Design the outer support for a rover's drive shaft, which runs high above a beam and close beside a steering gear. x runs outward from the steering axis, heights from the beam's deck.

- The shaft's axis is 23 high and passes 18.4 to one side of the steering axis.
- Its end carries a 684 bearing, 9 outside and 4 wide, from x = 9 to 13. The bearing is already pressed on the shaft when the support goes on from outside.
- The bearing pushes outward with up to 54 N.
- The steering gear, 33 in diameter, turns between 4.5 and 12.5 high. A boss of equal diameter under it is 2.5 high.
- A cover's inner wall stands at x = 20.7 on some stations. The beam is aluminium, 12 mm thick, and may be drilled.
- The gear mesh must return unchanged after service. Twelve a year.

The steering gear decides the outline. Where the block passes it, only a neck 8 wide fits, with 0.5 to spare. Above the gear the block widens to a round head of 13, and 2.2 fillets ease the change.

It is milled from 6061-T6. The block is 5 thick: a seat 4 deep, open inward, and a 1 mm lip that stops the bearing's outer ring. The seat is 9 H7, a sliding fit, because the bearing arrives on its shaft and pressing it in would load its balls.

The thrust of 54 N acts 16 above the foot. That is 864 N·mm on a neck section of 33 mm³, or 26 MPa.

The foot reaches 6.5 outward, where the gear curves away and a width of 13 fits again. It is 7 high and ends at x = 20.5, inside the cover. One M3 screw holds it, and two 2 mm dowels bring the mesh back after service.

The part in FreeCAD (millimetres):

```python
"""Drive pillow. x = 0 is its inner face, 9 outward from the steering axis; y = 0 is the shaft's axis, and z = 0 the beam's deck."""

import math

import FreeCAD as App
import Part
from FreeCAD import Vector

CLEARANCE = {2: 2.4, 2.5: 2.9, 3: 3.4, 4: 4.5}
BEARINGS = {684: (4, 9, 4), 685: (5, 11, 5), 695: (5, 13, 4), 686: (6, 13, 5), 626: (6, 19, 6), 688: (8, 16, 5), 6900: (10, 22, 6),
            6803: (17, 26, 5), 71903: (17, 30, 7), "MF106": (6, 10, 3)}
LEAD_IN = 0.3
SLIDING_SEATS = {number: BEARINGS[number][1:] for number in (684, 688, 695)}  # H7
DRIVE_Z = 175
PILLOW_W = 13
PILLOW_NECK = 8
PILLOW_TOE = 6.5
PILLOW_RELIEF = 6
PILLOWS = {"Drive pillow": (5, 7, 12), "Worm pillow": (7, 3.5, 10)}  # thickness, height of the foot, length of its screw
PILLOW_SCREW = 3
PILLOW_DOWEL = (2, 16)
PILLOW_DOWEL_AT = (4.3, 4.3)
BEAM_Z = 140
BEAM_T = 12
DECK = BEAM_Z + BEAM_T
UP = Vector(0, 0, 1)
X = Vector(1, 0, 0)


def holes(shape, points, out, d, depth, lead=0):
    """Holes from their mouths at points; out is the normal of the face."""
    for p in points:
        shape = shape.cut(Part.makeCylinder(d / 2, depth, p, -out))
        if lead:
            shape = shape.cut(Part.makeCone(d / 2 + lead, d / 2, lead, p, -out))
    return shape


def at_z(points, z):
    return [Vector(x, y, z) for x, y in points]


def pillow_holes(piece):
    """The screw and the two dowels in a pillow block's foot."""
    thick, (x, y) = PILLOWS[piece][0], PILLOW_DOWEL_AT
    return [(thick + PILLOW_SCREW, 0)], [(thick + x, s * y) for s in (1, -1)]


def pillow_side(height, neck, fillet):
    """The neck and the round head, with fillets between them."""
    y = neck / 2 + fillet
    drop = math.sqrt((PILLOW_W / 2 + fillet) ** 2 - y ** 2)
    angle = math.atan2(drop, y)

    def on_fillet(side, a):
        return Vector(0, side * (y - fillet * math.cos(a)), height - drop + fillet * math.sin(a))

    right = [on_fillet(1, a) for a in (0, angle / 2, angle)]
    left = [on_fillet(-1, a) for a in (angle, angle / 2, 0)]
    foot_left, foot_right = Vector(0, -neck / 2, 0), Vector(0, neck / 2, 0)
    curves = [
        Part.LineSegment(foot_left, foot_right),
        Part.LineSegment(foot_right, right[0]),
        Part.Arc(*right),
        Part.Arc(right[2], Vector(0, 0, height + PILLOW_W / 2), left[0]),
        Part.Arc(*left),
        Part.LineSegment(left[2], foot_left),
    ]
    return Part.Face(Part.Wire([c.toShape() for c in curves]))


def pillow(piece, height, neck):
    """A pillow block with its foot toward +x."""
    (thick, foot, _), (screw, dowels) = PILLOWS[piece], pillow_holes(piece)
    block = pillow_side(height, neck, 2.2).extrude(X * thick)
    toe = Part.makeBox(PILLOW_TOE, PILLOW_W, foot, Vector(thick, -PILLOW_W / 2, 0))
    block = block.fuse(toe).removeSplitter()
    block = holes(block, [Vector(0, 0, height)], -X, PILLOW_RELIEF, thick)
    block = holes(block, at_z(screw, foot), UP, CLEARANCE[3], foot)
    return holes(block, at_z(dowels, foot), UP, PILLOW_DOWEL[0], foot)


height = DRIVE_Z - DECK
block = pillow("Drive pillow", height, PILLOW_NECK)
block = holes(block, [Vector(0, 0, height)], -X, *SLIDING_SEATS[684], LEAD_IN)

result = block
Part.show(result)
```
